Six winding ends must meet six leads inside a stepper motor's rear cap. Looking at the rear, take the motor's axis as origin, with y toward the side where the leads leave.

The winding ends on pins of 0.8 mm, 18.9 mm from the axis, at -22.5, 22.5, 67.5, 112.5, 157.5 and 202.5 degrees from x. Phase A has its ends at -22.5 and 22.5 degrees and its tap at 67.5; phase B has its ends at 112.5 and 157.5 and its tap at 202.5. The part rests on a plastic rim, an octagon 36.3 mm across flats inside, and the pins stand 1.5 mm above that rim. The leads come in along y, 1.5 mm apart and centred on x = 0, through a rubber bush whose inner end is 10.8 mm wide and lies at y = 17.4. Their bare cores are 0.5 mm and can be bent down. From +x to -x they are end, tap and end of phase A, then end, tap and end of phase B.

The cap's wall is an octagon 38 mm across flats, its bearing boss is 21 mm across, and there is 2.9 mm of height above the rim. Under the cap's four screw pads, at 45, 135, 225 and 315 degrees, there is only 1.2 mm; they reach in to 17.2 mm from the axis. Each path carries 1.2 A at up to 113 °C. Make 200,000 a year.

With twelve joints in a flat ring of space, a printed board replaces hand-made splices. It is 0.8 mm FR4, etched and routed, with plated holes, so a lead under pull loads a through-hole joint and not a pad.

The outline is an octagon of 37.4 mm across flats. It rests on the rim and stays 0.3 mm inside the cap's wall. Its top passes 0.4 mm under the screw pads. The 26.6 mm bore clears the boss. No pin stands between 202.5 and 337.5 degrees, so the ring is left open there for 108 degrees.

Pin holes are 1.05 mm, which lets all six pins enter together, and about 0.7 mm of board remains outside each. Lead holes are 0.7 mm for the 0.5 mm cores, in a row at y = 14.6. The edge is cut back to y = 17.2 over a width of 11.4 mm, which leaves 0.2 mm to the end of the rubber.

A board with holes alone would join nothing, so the model includes the copper: a track from each lead to its pin. A track must be at least 0.5 mm wide in 35 µm copper, which 1.2 A warms by about 7 K. The tracks are drawn 0.6 mm wide, and the board maker is held to 0.5 mm after etching.

From +x to -x, the leads go to the pins at -22.5, 67.5, 22.5, 112.5, 202.5 and 157.5 degrees. The four ends run on the underside and the two taps on top, so that no track crosses another on its face. The taps pass between the lead holes and the bore, clear of the bare cores, and stay inside the screw pads. Copper keeps at least 0.25 mm from other copper and from the board's edge. Solder mask covers all but the lands round the holes. The rim is cut down at its corners, so the pins' lands don't touch it.

The model, in CadQuery:

```python
"""Connection board."""

from math import cos, radians, sin
import cadquery as cq

FRAME = 42  # NEMA 17 flange
NOTCH_W = 11.4
ROOT_R = 0.5
POLES = 8
POST_R = 18.9
PIN_ANGLES = (22.5, 67.5, -22.5, 112.5, 202.5, 157.5)  # start, tap and finish of phase A, then of phase B
BOARD_T, BOARD_FLAT, BOARD_BORE, BOARD_END, BOARD_R = 0.8, 18.7, 26.6, 36, 0.8  # it ends so many degrees below the axis
PIN_HOLE_D, LEAD_HOLE_D, LEAD_HOLE_Y = 1.05, 0.7, 14.6  # plated
LEADS = 6
LEAD_PITCH = 1.5
BUSH_FROM = 17.4
BUSH_PLAY = 0.2
COPPER_T, TRACK_W, LAND_W = 0.035, 0.6, 0.25  # etching leaves a track at least 0.5 wide; a land is the ring round a hole
POLE_PITCH = 360 / POLES


def polar(r, angle):
    return r * cos(radians(angle)), r * sin(radians(angle))


PINS = [polar(POST_R, angle) for angle in PIN_ANGLES]
LEAD_XS = [(k - (LEADS - 1) / 2) * LEAD_PITCH for k in range(LEADS)]
LEAD_HOLES = [(x, LEAD_HOLE_Y) for x in LEAD_XS]
# Each track from its lead to its pin: the phases' ends on the underside, their taps on top
TRACKS_UNDER = [
    [LEAD_HOLES[5], polar(16.5, 22.5), PINS[2]],
    [LEAD_HOLES[3], (LEAD_XS[3], 16), (6, 16), PINS[0]],
    [LEAD_HOLES[2], (LEAD_XS[2], 16), (-6, 16), PINS[3]],
    [LEAD_HOLES[0], PINS[5]]]
TRACKS_OVER = [
    [LEAD_HOLES[4], (2.7, 13.6), (4.5, 13.3), PINS[1]],
    [LEAD_HOLES[1], (-2.7, 13.6), (-4.5, 13.3), polar(16, 135), PINS[4]]]


def octagon(flat):
    """An octagon with a side across each pole, flat from the axis."""
    corner = flat / cos(radians(POLE_PITCH / 2))
    return [polar(corner, (k + 0.5) * POLE_PITCH) for k in range(POLES)]


def blank_board():
    """Open toward the side away from the leads, and set back round the bush."""
    opening = (
        cq.Workplane("XY")
        .polyline([(0, 0), polar(FRAME, 180 + BOARD_END), polar(FRAME, -BOARD_END)])
        .close()
        .extrude(BOARD_T)
    )
    notch = (
        cq.Workplane("XY")
        .box(NOTCH_W, FRAME, BOARD_T, centered=(True, False, False))
        .edges("|Z")
        .fillet(ROOT_R)
        .translate((0, BUSH_FROM - BUSH_PLAY, 0))
    )
    return (
        cq.Workplane("XY")
        .polyline(octagon(BOARD_FLAT))
        .close()
        .circle(BOARD_BORE / 2)
        .extrude(BOARD_T)
        .cut(opening)
        .edges("|Z")
        .filter(lambda corner: abs(corner.Center().y) > 1)
        .fillet(BOARD_R)
        .cut(notch)
    )


def copper(tracks, z):
    """One face's tracks, mitred at their bends, and a land round every hole."""
    plane = cq.Workplane("XY", origin=(0, 0, z))
    layer = (
        plane.pushPoints(PINS)
        .circle(PIN_HOLE_D / 2 + LAND_W)
        .extrude(COPPER_T, combine=False)
    )
    layer = layer.union(
        plane.pushPoints(LEAD_HOLES)
        .circle(LEAD_HOLE_D / 2 + LAND_W)
        .extrude(COPPER_T, combine=False)
    )
    for track in tracks:
        points = [cq.Vector(*point) for point in track]
        sides = [cq.Vector(0, 0, 1).cross((end - start).normalized()) for start, end in zip(points, points[1:])]
        mitres = [(a + b) * (TRACK_W / 2 / (1 + a.dot(b))) for a, b in zip(sides[:1] + sides, sides + sides[-1:])]
        right = [(point - mitre).toTuple()[:2] for point, mitre in zip(points, mitres)]
        left = [(point + mitre).toTuple()[:2] for point, mitre in zip(points, mitres)]
        layer = layer.union(
            cq.Workplane("XY", origin=(0, 0, z))
            .polyline(right + left[::-1])
            .close()
            .extrude(COPPER_T)
        )
    return layer


result = (
    blank_board()
    .union(copper(TRACKS_UNDER, -COPPER_T))
    .union(copper(TRACKS_OVER, BOARD_T))
    .copyWorkplane(cq.Workplane("XY", origin=(0, 0, BOARD_T + COPPER_T)))
    .pushPoints(PINS)
    .hole(PIN_HOLE_D)
    .pushPoints(LEAD_HOLES)
    .hole(LEAD_HOLE_D)
)
```
